- Holds two column uprights apart, so that a 32 mm wide bracket fits between the arms in front of them.
- Datum: the spacer's axis, level, halfway between the uprights.
- Uprights: flat inner sides 16 mm either way from the middle. Each has an upright slot 8.2 mm wide, centred on the spacer's axis.
- Screws: an M4 comes through each upright and reaches 10 mm past its inner side.
- A cover plate's rear face is 15 mm ahead of the lower spacer's axis. Leads run down behind it and need 6 mm.
- Load: about 1 kN of screw tension at each end.
- Indoor use. Two a year.

The length is given by the bracket: 32 mm, faced at both ends. The diameter has two limits. The spacer must bridge the 8.2 mm slot, and with a 0.5 mm chamfer a 9 mm bar would have only its chamfer to stand on. It must also leave 6 mm for the leads.

At 12 mm the seat is 11 mm across and rests on the slot's two lips, about 14 mm² in all. 1 kN gives 71 MPa there, which aluminium bears. In front, 15 − 6 = 9 mm stays free.

I turn it from 6061-T6. A 3.3 mm hole runs through, tapped M4 for 12 mm from each end, so the screws' 10 mm never reaches the end of the thread. Both ends are the same and one turning program does both.

The part in build123d (millimetres):

```python
"""Column spacer, from its middle; its axis, level between the uprights, runs along z here."""

from build123d import *

SIDES = (-1, 1)
PITCH = {2: 0.4, 3: 0.5, 4: 0.7, 5: 0.8}  # coarse threads, ISO 261
COLUMN_GAP = 32
SPACER_D = 12
SPACER_THREAD = 12
Z = Vector(0, 0, 1)


def at(origin, z_dir=Z, x_dir=None):
    """A place whose z, and x if it matters, point the given ways."""
    return Plane(origin=origin, x_dir=x_dir, z_dir=z_dir).location


with BuildPart() as spacer:
    Cylinder(SPACER_D / 2, COLUMN_GAP)
    chamfer(spacer.edges().filter_by(GeomType.CIRCLE), 0.5)
    Hole((4 - PITCH[4]) / 2)
    with Locations(*[at(s * Z * COLUMN_GAP / 2, s * Z) for s in SIDES]):
        Hole(4 / 2, SPACER_THREAD)

result = spacer.part
```
